- Job: takes the drive from the second to the third compound gear of a servo's train, at 3.5:1. Heights are from the top of the output wheel, which turns just beneath it.
- Driver: a ten-tooth steel pinion, module 0.4, shift +0.4, 9.0 mm away, teeth from -1.1 to 2.6.
- Joined to: a steel pinion below, with its shoulder at 0.25 and a stub of 4.04 mm that reaches up to 2.5. The joint must pass 0.28 N m at stall.
- Beside it: the output shaft's collar, Ø6.6 mm, 10.75 mm from this wheel's axis.
- Above: a fixed bush face at 2.6, which only the steel stub may touch.
- Runs greased at up to 236 rpm, in a closed housing. 100,000 a year.

With ten teeth on the driver and 9 mm centres, the wheel gets 35 teeth of module 0.4. They are shifted in by 0.4, which brings the outside to 14.48 mm and leaves 0.21 mm to the output shaft's collar.

At stall the teeth carry 0.28 / 0.007 = 40 N. Over 2.2 mm of face that makes about 160 MPa at the root, roughly half of what free-cutting brass yields at, so steel isn't needed here.

The wheel is a plain disc, equally thick from teeth to bore. Lightening it would save a fraction of a gram and cost grip: the whole 2.2 mm is wanted for the press fit, a 4.00 mm bore on the 4.04 mm stub. The thickness also leaves the stub 0.05 mm proud at the top, so brass never rubs on the bush. Both ends of the bore have a 0.15 mm lead-in. It is turned from bar, reamed and hobbed.

CAD program (FreeCAD, mm):

```python
"""Third wheel, the same way up as in the servo. Its underside is at z = 0, which is 0.25 above the top of the output wheel."""

import math
import FreeCAD as App
import Part
from FreeCAD import Vector

edge_break = 0.15
stages = [(0.3, 10, 52), (0.3, 12, 48), (0.4, 10, 35), (0.5, 10, 33)]
shift, thinning, pressure_angle = 0.4, 0.015, 20  # pinions are shifted out and wheels in; each mesh has twice the thinning as backlash
wheels = {1: dict(z=25.95, face=1.2, web=1.2, bore=3, tight=0.02), 2: dict(z=27.45, face=1.5, web=2, bore=3, tight=0.03), 3: dict(z=33.8, face=2.2, web=2.2, bore=4, tight=0.04)}
cup_d, cup_wall, cup_depth = 8.2, 1, 3


def tip_d(module, teeth, profile_shift):
    return module * (teeth + 2 + 2 * profile_shift)


def teeth_outline(module, teeth, profile_shift, z=0):
    """Involute spur teeth at height z, the first on +x."""
    alpha, pitch_r = math.radians(pressure_angle), module * teeth / 2
    base_r, tip_r = pitch_r * math.cos(alpha), tip_d(module, teeth, profile_shift) / 2
    root_r = tip_r - 2.25 * module
    start_r = max(base_r, root_r)

    def polar(r, turn):
        return Vector(r * math.cos(turn), r * math.sin(turn), z)

    def flank(tooth, side, r):
        roll = math.acos(min(base_r / r, 1))
        half = (math.pi / 2 + 2 * profile_shift * math.tan(alpha) - thinning / module) / teeth + math.tan(alpha) - alpha - math.tan(roll) + roll
        return polar(r, 2 * math.pi * tooth / teeth + side * half)

    edges = []
    for k in range(teeth):
        middle = 2 * math.pi * k / teeth
        if start_r > root_r:
            edges.append(Part.LineSegment(flank(k, -1, root_r), flank(k, -1, start_r)).toShape())
        edges.append(Part.Arc(*(flank(k, -1, r) for r in (start_r, (start_r + tip_r) / 2, tip_r))).toShape())
        edges.append(Part.Arc(flank(k, -1, tip_r), polar(tip_r, middle), flank(k, 1, tip_r)).toShape())
        edges.append(Part.Arc(*(flank(k, 1, r) for r in (tip_r, (start_r + tip_r) / 2, start_r))).toShape())
        if start_r > root_r:
            edges.append(Part.LineSegment(flank(k, 1, start_r), flank(k, 1, root_r)).toShape())
        edges.append(Part.Arc(flank(k, 1, root_r), polar(root_r, middle + math.pi / teeth), flank(k + 1, -1, root_r)).toShape())
    return Part.Face(Part.Wire(edges))


def turned_section(points):
    """A half section (r, z), to be revolved about z."""
    corners = [Vector(r, 0, z) for r, z in points]
    return Part.Face(Part.makePolygon(corners + corners[:1]))


def bore_section(d, z0, z1):
    """A through bore with a lead-in at both ends."""
    return turned_section([(0, z0), (d / 2 + edge_break, z0), (d / 2, z0 + edge_break), (d / 2, z1 - edge_break), (d / 2 + edge_break, z1), (0, z1)])


number = 3

(module, _, teeth), size = stages[number - 1], wheels[number]
web_z = cup_depth if number == 2 else 0
wheel = teeth_outline(module, teeth, -shift).extrude(Vector(0, 0, size["face"]))
if web_z:
    wheel = wheel.fuse(Part.makeCylinder(cup_d / 2 + cup_wall, web_z + size["web"])).removeSplitter()
    wheel = wheel.cut(Part.makeCylinder(cup_d / 2, web_z))
wheel = wheel.cut(bore_section(size["bore"], web_z, web_z + size["web"]).revolve(Vector(0, 0, 0), Vector(0, 0, 1), 360))

result = wheel
Part.show(result)
```
